A toothed pulley turns the ball screw nut of a robot's lift, driven from a 30-tooth pinion by a 3 mm pitch GT belt, 10 wide and 411 long, with the shafts 149 mm apart and 2.5 mm of adjustment each way. The motor gives 1.9 N m at peak and 5,000 rpm; the nut needs 2.6 N m and at least 3,000 rpm. Taking the nut's lower end face as datum, its nose is 32 mm in diameter and 8 long, with six M3 threads, 9 deep, on a 25 mm circle and a 16 mm shaft through the middle; the belt's middle plane lies level with that face, another pulley turns 8 mm below it, and 300 sets a year are planned.

Torque asks for at least 30 × 2.6/1.9 = 41 teeth and speed allows at most 50. I take 45: the nut gets 2.9 N m before losses and 3,333 rpm, and the 411 mm belt is taut at 149 mm.

Toothed bar stock in 6061-T6 saves cutting teeth, so the blank is sawn off, turned, drilled and anodised. It has no flanges; the pinion's flanges guide the belt.

Since the belt runs level with the nut's end, the 14 mm pulley is half cup and half web. A 32 mm recess, 7 mm deep, slips over the nose and centres the teeth, with almost 4 mm of wall left under the tooth roots. The 7 mm web takes six M3 screws with their heads sunk, so nothing sticks out toward the pulley 1 mm below. A 17 mm hole clears the shaft.

CAD program (CadQuery, mm):

```python
"""Lift pulley; z = 0 is the face with the screw heads, 7 below the nut's lower end face.

The z values among the constants count from the underside of the robot's arm."""

import math
import cadquery as cq

CLEARANCE = {3: 3.4, 4: 4.5, 5: 5.5, 8: 9}
COUNTERBORE = {3: 6, 4: 8, 5: 9.5}
SINK = 0.5  # of a cap screw's head under the face
LEAD_IN = 0.5
NUT_SCREWS = 6
SCREW_NUT = dict(z=62, length=38, nose=32, case_z=70, case=21, circle=25, screw=3)
QUILL_HOLE = 17
LIFT_BELT = dict(pitch=3, length=411, width=10, z=57, small=30, large=45, hub=12, nose=1.5)  # 123 N at the lift's peak; 3GT bears 20 N a mm of width
CORD_LINE = 0.381
PULLEY_GROOVE, PULLEY_DEPTH, FLANK = 0.87, 1.17, 10  # 3GT pulley: the groove's radius and depth, and the angle of its mouth
LIFT_PULLEY_Z = 55
LIFT_PULLEY_HEIGHT = 14


def sin(degrees):
    return math.sin(math.radians(degrees))


def cos(degrees):
    return math.cos(math.radians(degrees))


def tan(degrees):
    return math.tan(math.radians(degrees))


def tip_radius(belt, teeth):
    return belt["pitch"] * teeth / (2 * math.pi) - CORD_LINE


def toothed(belt, teeth, height):
    """A 3GT pulley: round grooves with a flared mouth."""
    middle = PULLEY_GROOVE - PULLEY_DEPTH
    waist = (middle - PULLEY_GROOVE * sin(FLANK), PULLEY_GROOVE * cos(FLANK))
    mouth = (waist[0] + PULLEY_DEPTH, waist[1] + PULLEY_DEPTH * tan(FLANK))
    groove = (
        cq.Workplane("XY")
        .moveTo(*waist)
        .threePointArc((-PULLEY_DEPTH, 0), (waist[0], -waist[1]))
        .lineTo(mouth[0], -mouth[1])
        .lineTo(*mouth)
        .close()
        .extrude(height)
        .val()
    )
    return (
        cq.Workplane("XY")
        .circle(tip_radius(belt, teeth))
        .extrude(height)
        .polarArray(tip_radius(belt, teeth), 0, 360, teeth)
        .cutEach(lambda loc: groove.moved(loc))
    )


LIFT_PULLEY_WEB = SCREW_NUT["z"] - LIFT_PULLEY_Z
belt = LIFT_BELT
nut = SCREW_NUT
height = LIFT_PULLEY_HEIGHT
web = LIFT_PULLEY_WEB
screw = nut["screw"]

pulley = toothed(belt, belt["large"], height)

# seat of the nut's nose, with its lead-in, and the quill's hole
pulley = (
    pulley.faces(">Z")
    .workplane(origin=(0, 0, 0))
    .cboreHole(QUILL_HOLE, nut["nose"], height - web)
    .faces(">Z")
    .edges(cq.selectors.RadiusNthSelector(1))
    .chamfer(LEAD_IN)
)

# screws into the nut
pulley = (
    pulley.faces("<Z")
    .workplane(origin=(0, 0, 0))
    .polarArray(nut["circle"] / 2, 30, 360, NUT_SCREWS)
    .cboreHole(CLEARANCE[screw], COUNTERBORE[screw], screw + SINK)
)

result = pulley
```
